- Top body of a countertop vegetable cutter: disc well, outlet and drive mounting in one. 1,500 a year.
- Datum: cutter axis at the housing's rim; x up the 30° slope, z square to it, mm.
- Housing: 220 wide; M6 screws at x −92 and 244, y ±99.
- Two 6204 bearings at z 9–23 and 37–51, held by a 47 mm bore circlip; seal 25 × 40 × 7 at z 54–61.
- Ejector 198 across, from z 47. A lid ring of 207 bore rests at z 84.
- Below: pulley 176 across, up to z 31; motor plate on M6 screws at (120, ±78) and (230, ±60), z 0.
- Lid hinge axis (243, 68): M10 pins with 8 mm ends, lugs 3 thick at y ±93.
- Latch hook catches at x −152, z 39, y −70.
- Switches: 22 mm in the near side at (193, 45); M12 × 1 at (224, 0); reed 6 × 25 at (56, −98), sealed from above.
- Loads: 23 N·m, 275 N down the axis. Wet, salty, acid; washed daily.

The well, bearing seats and hinges must stay true to each other, and the food side should have no seams. One casting does both. At 1,500 a year I choose gravity die casting in A356 aluminium, then machining and polishing.

Walls are 5 mm with 1° of draft. The well is 103.5 mm in radius at its top, and its floor lies at z 44, 3 mm under the ejector. Six ribs under the floor tie it to a 60 mm bearing boss. The boss rises 17 mm above the floor, so juice must climb before it meets the seal.

The bearing bore is cored, then cut from below up to a shoulder at z 51. The seal has its own 40 mm bore above.

Blocks of metal stand round the hinge pins and the M12 switch, where a 5 mm wall is too thin for threads. The M6 holes are blind. The reed's pocket ends 2 mm under the top face, so it stays dry.

The model, in CadQuery:

```python
"""Deck."""

import cadquery as cq
from math import copysign, cos, radians, sin, sqrt, tan

SIDES = (-1, 1)
BEARING_FIT = 0.01


def polar(length, angle, start=(0, 0)):
    return cq.Vector(start) + cq.Vector(length * cos(radians(angle)), length * sin(radians(angle)))


WIDTH = 220
SLOPE = 30
REAR_LEAN = 3.5
DECK_FRONT, DECK_REAR, DECK_H = -108, 259, 84
CHEEK_KNEE, CHEEK_TIP = -125, -186
WALL, DRAFT, CORNER = 5, 1, 1.5
WELL_R, FLOOR_Z = 103.5, 44
GUIDE_Y, CHUTE_LIP, LEDGE = -34, -160, -152
BOSS_D, BOSS_LOW, BOSS_TOP = 60, 4, 61
BEARING_D, BEARING_W, BEARING_Z = 47, 14, (9, 37)  # bearing 6204-2RS, sealed and greased for life
SEAL_D = 40
CLIP_D = 49.5
CLIP_GROOVE = 1.85
RIM_SCREWS = [(x, side * 99) for x in (-92, 244) for side in SIDES]
PLATE_SCREWS = [(x, side * y) for x, y in ((120, 78), (230, 60)) for side in SIDES]
TAP_DEPTH = 16
HINGE = cq.Vector(243, 68)
LUG_Y = 91.5
KNOB_Y = 109
HINGE_PIN_D = 8
HINGE_PIN_L = 28
HINGE_THREAD = 10
SWITCH_AT, SWITCH_HOLE = cq.Vector(193, 45), 22.5  # 22 mm panel hole
REED_D = 6
REED_TOP = 80
LIMIT_D = 12
MOTOR_X = 168
LID_T = 2
LID_FALL = 2
KNEE = cq.Vector(-116, 117)
NOSE_FALL = 30
TOP = cq.Location((KNEE.x, 0, KNEE.y), (0, LID_FALL, 0))
SEAT_X = 173
SEAT_Y = -98
SEAT_L = 23.5
POST_X = 341
POST_H = 66
PLUNGER_LOW = -76


def on_top(along, depth=0):
    """A point of the side view, behind the lid's knee and under its top."""
    return polar(depth, -90 - LID_FALL, polar(along, -LID_FALL, KNEE))


POST = TOP * cq.Location((POST_X, 0, POST_H))
PLUNGER_FOOT = (POST * cq.Location((0, 0, PLUNGER_LOW))).toTuple()[0]
REED_AT, LIMIT_AT = (on_top(SEAT_X, LID_T + SEAT_L).x, SEAT_Y), (PLUNGER_FOOT[0], 0)


def drawn_in(size, height):
    """A size, less the draft over a height."""
    return size - height * tan(radians(DRAFT))


def rounded(points, width, height, radius):
    """Rectangles with round corners, centred on the points."""
    return cq.Sketch().push(points).rect(width, height).reset().vertices().fillet(radius)


def deck_profile(wall=0, stock=0):
    """The deck from the side, or with a wall the room inside it."""
    top, reach, lean = DECK_H - wall, DECK_FRONT - CHEEK_TIP - 3, tan(radians(REAR_LEAN))
    return (
        cq.Workplane("XZ", origin=(0, WIDTH, 0))
        .polyline([
            (DECK_FRONT + stock / tan(radians(SLOPE)), -stock),
            (DECK_REAR - wall + stock * lean, -stock),
            (DECK_REAR - wall - top * lean, top),
            (CHEEK_KNEE, top),
            (CHEEK_TIP, top - (CHEEK_KNEE - CHEEK_TIP) * tan(radians(NOSE_FALL))),
            (DECK_FRONT - reach, reach * tan(radians(SLOPE))),
        ])
        .close()
        .extrude(2 * WIDTH)
        .edges("|Y").edges(">Z").edges(">X")
        .fillet(14 - wall)
    )


def deck_underside():
    """The rooms that the lower die forms: under the nose, under the well and behind it."""
    low, roof, top = -3, FLOOR_Z - WALL, DECK_H - WALL
    plan, inside = cq.Workplane("XY", origin=(0, 0, low)), 2 * (drawn_in(WIDTH / 2, low) - WALL)

    rear = (
        cq.Sketch()
        .push([(DECK_REAR / 2, 0)]).rect(DECK_REAR, inside).reset()
        .circle(drawn_in(WELL_R + WALL, DECK_H - low), mode="s")
        .push(PLATE_SCREWS).circle(7, mode="s").reset()
        # ties the bosses to the wall
        .push([(x, y + copysign(20, y)) for x, y in PLATE_SCREWS if x < MOTOR_X]).rect(3, 40, mode="s").reset()
        .push([(x + 20, y) for x, y in PLATE_SCREWS if x > MOTOR_X]).rect(40, 3, mode="s").reset()
        .face(rounded([(x + 8, y + copysign(8, y)) for x, y in RIM_SCREWS[2:]], 30, 30, 7), mode="s")
        .clean()
        .vertices("<X").fillet(4)
    )
    rooms = (
        plan.placeSketch(rear)
        .extrude(top - low, taper=DRAFT)
        .intersect(deck_profile(WALL, -low))
        .edges(">Z").fillet(CORNER)
    )

    front = (
        cq.Sketch()
        .push([(DECK_FRONT + WALL - 1 + WELL_R + 3.5, 0)]).rect(2 * WELL_R + 7, inside).reset()
        .face(rounded([(x - 8, y + copysign(8, y)) for x, y in RIM_SCREWS[:2]], 30, 30, 7), mode="s")
    )
    nose = rounded([(DECK_FRONT - 50, 0)], 100, inside, 5)
    for sketch in (front, nose):
        rooms = rooms.union(
            plan.placeSketch(sketch).extrude(roof - low, taper=DRAFT).edges(">Z").fillet(CORNER)
        )

    # blocks round the hinges
    blocks = rounded([(HINGE.x + 4, side * (LUG_Y + 7)) for side in SIDES], 56, 54, 6)
    rooms = rooms.cut(
        cq.Workplane("XY", origin=(0, 0, DECK_H)).placeSketch(blocks).extrude(-33, taper=DRAFT)
    )
    rooms = rooms.cut(
        cq.Workplane("XY", origin=(0, 0, top))
        .pushPoints([REED_AT, LIMIT_AT]).circle(11).extrude(-12, taper=2 * DRAFT)
    )

    # ribs under the floor
    rib = cq.Workplane("XY", origin=(0, 0, roof)).slot2D(2 * WELL_R + 8, 4.5).extrude(-6, taper=2 * DRAFT)
    for angle in (30, 150, 270):
        rooms = rooms.cut(rib.rotate((0, 0, 0), (0, 0, 1), angle))

    foot = cq.Vector(0, 0, BOSS_LOW)
    rooms = rooms.cut(cq.Solid.makeCone(BOSS_D / 2 - 1, BOSS_D / 2, roof - BOSS_LOW, foot))
    # cored for the bearings
    return rooms.union(
        cq.Solid.makeCone(BEARING_D / 2 - 1, BEARING_D / 2 - 2.5, BEARING_Z[1] + BEARING_W - 1.5 - BOSS_LOW, foot)
    )


def deck_casting():
    floor_r = drawn_in(WELL_R, DECK_H - FLOOR_Z)

    # draft on the sides
    sides = (
        cq.Workplane("YZ", origin=(-2 * DECK_REAR, 0, 0))
        .polyline([(side * drawn_in(WIDTH / 2, z), z) for side, z in ((-1, -10), (1, -10), (1, DECK_H), (-1, DECK_H))])
        .close()
        .extrude(4 * DECK_REAR)
    )
    deck = deck_profile().intersect(sides)

    # disc well, outlet and latch bay
    round_x, share = -sqrt((floor_r + 4) ** 2 - (GUIDE_Y - 4) ** 2), floor_r / (floor_r + 4)
    well = (
        cq.Workplane("XY", origin=(0, 0, FLOOR_Z))
        .moveTo(0, floor_r)
        .lineTo(-200, floor_r)
        .lineTo(-200, GUIDE_Y)
        .lineTo(round_x, GUIDE_Y)
        .tangentArcPoint((round_x * share, (GUIDE_Y - 4) * share), relative=False)
        .threePointArc((0, -floor_r), (0, floor_r))
        .close()
        .extrude(DECK_H, taper=-DRAFT)
    )
    latch_bay = (
        cq.Sketch()
        .push([(-100, (GUIDE_Y - WALL - 1 - floor_r) / 2)])
        .rect(200, floor_r + GUIDE_Y - WALL - 1)
        .reset()
        .circle(floor_r + WALL + 1, mode="s")
        .vertices("not <X").fillet(4)
    )
    deck = deck.cut(well).cut(
        cq.Workplane("XY", origin=(0, 0, FLOOR_Z)).placeSketch(latch_bay).extrude(DECK_H, taper=-DRAFT)
    )

    # the opening in the nose, drawn at the deck's top and narrowing downwards
    depth = DECK_H - FLOOR_Z + WALL
    bay = drawn_in(GUIDE_Y - WALL - 0.5, -depth)
    for x, y in ((drawn_in(LEDGE, -depth), bay), (drawn_in(CHUTE_LIP, -depth), WELL_R)):
        deck = deck.cut(
            cq.Workplane("XY", origin=(0, 0, DECK_H))
            .polyline([(-200, -WELL_R), (x, -WELL_R), (x, y), (-200, y)])
            .close()
            .extrude(-depth, taper=DRAFT)
        )

    # slots for the lid's lugs
    deck = deck.cut(
        cq.Workplane("XY", origin=(0, 0, HINGE.y - 12))
        .pushPoints([(HINGE.x + 12, side * (LUG_Y + 3.5)) for side in SIDES])
        .slot2D(60, 8)
        .extrude(DECK_H, taper=-DRAFT)
    )

    deck = deck.union(
        cq.Solid.makeCone(BOSS_D / 2, BOSS_D / 2 - 1, BOSS_TOP - FLOOR_Z, cq.Vector(0, 0, FLOOR_Z))
    )
    floor_edges = cq.selectors.BoxSelector(
        (LEDGE + 1, -WIDTH, FLOOR_Z - 0.01), (DECK_REAR, WIDTH, FLOOR_Z + 0.01)
    )
    return deck.edges(floor_edges).fillet(CORNER).cut(deck_underside())


SWITCH = cq.Location((SWITCH_AT.x, -drawn_in(WIDTH / 2, SWITCH_AT.y), SWITCH_AT.y), (90 - DRAFT, 0, 0))
HINGE_PINS = [cq.Location((HINGE.x, side * KNOB_Y, HINGE.y), (90 * side, 0, 0)) for side in SIDES]


def cylinder(d, low, high):
    """An upright cylinder on the spindle's axis."""
    return cq.Workplane("XY", origin=(0, 0, low)).circle(d / 2).extrude(high - low)


def blind(d, depth):
    """A drilled hole along +z, with the drill's point."""
    return (
        cq.Workplane("XZ")
        .polyline([(0, 0), (d / 2, 0), (d / 2, depth), (0, depth + d / 2 / tan(radians(59)))])
        .close()
        .revolve(360, (0, 0, 0), (0, 1, 0))
    )


def tapped(d, core, depth):
    """A blind thread along +z, drilled three pitches deeper."""
    return blind(core, depth + 3 * (d - core)).union(cylinder(d, 0, depth))


deck = (
    deck_casting()
    .cut(cylinder(BEARING_D - BEARING_FIT, 0, BEARING_Z[1] + BEARING_W))
    .cut(cylinder(SEAL_D, 0, BOSS_TOP))
    .cut(cylinder(CLIP_D, BEARING_Z[0] - CLIP_GROOVE, BEARING_Z[0]))
)
for x, y in RIM_SCREWS + PLATE_SCREWS:
    deck = deck.cut(tapped(6, 5, TAP_DEPTH).translate((x, y, 0)))
deck = (
    deck
    .cut(blind(REED_D + 0.1, 20).translate((*REED_AT, REED_TOP - 20)))
    .cut(cylinder(LIMIT_D, DECK_H - 20, DECK_H).translate((*LIMIT_AT, 0)))
    .cut(cq.Workplane(cq.Plane(SWITCH)).cylinder(3 * WALL, SWITCH_HOLE / 2))
)
for pin in HINGE_PINS:
    deck = deck.cut(cq.Workplane(cq.Plane(pin)).cylinder(HINGE_PIN_L, HINGE_THREAD / 2))
    deck = deck.cut(cq.Workplane(obj=blind(HINGE_PIN_D + 0.1, HINGE_PIN_L + 1).val().moved(pin)))

result = deck
```
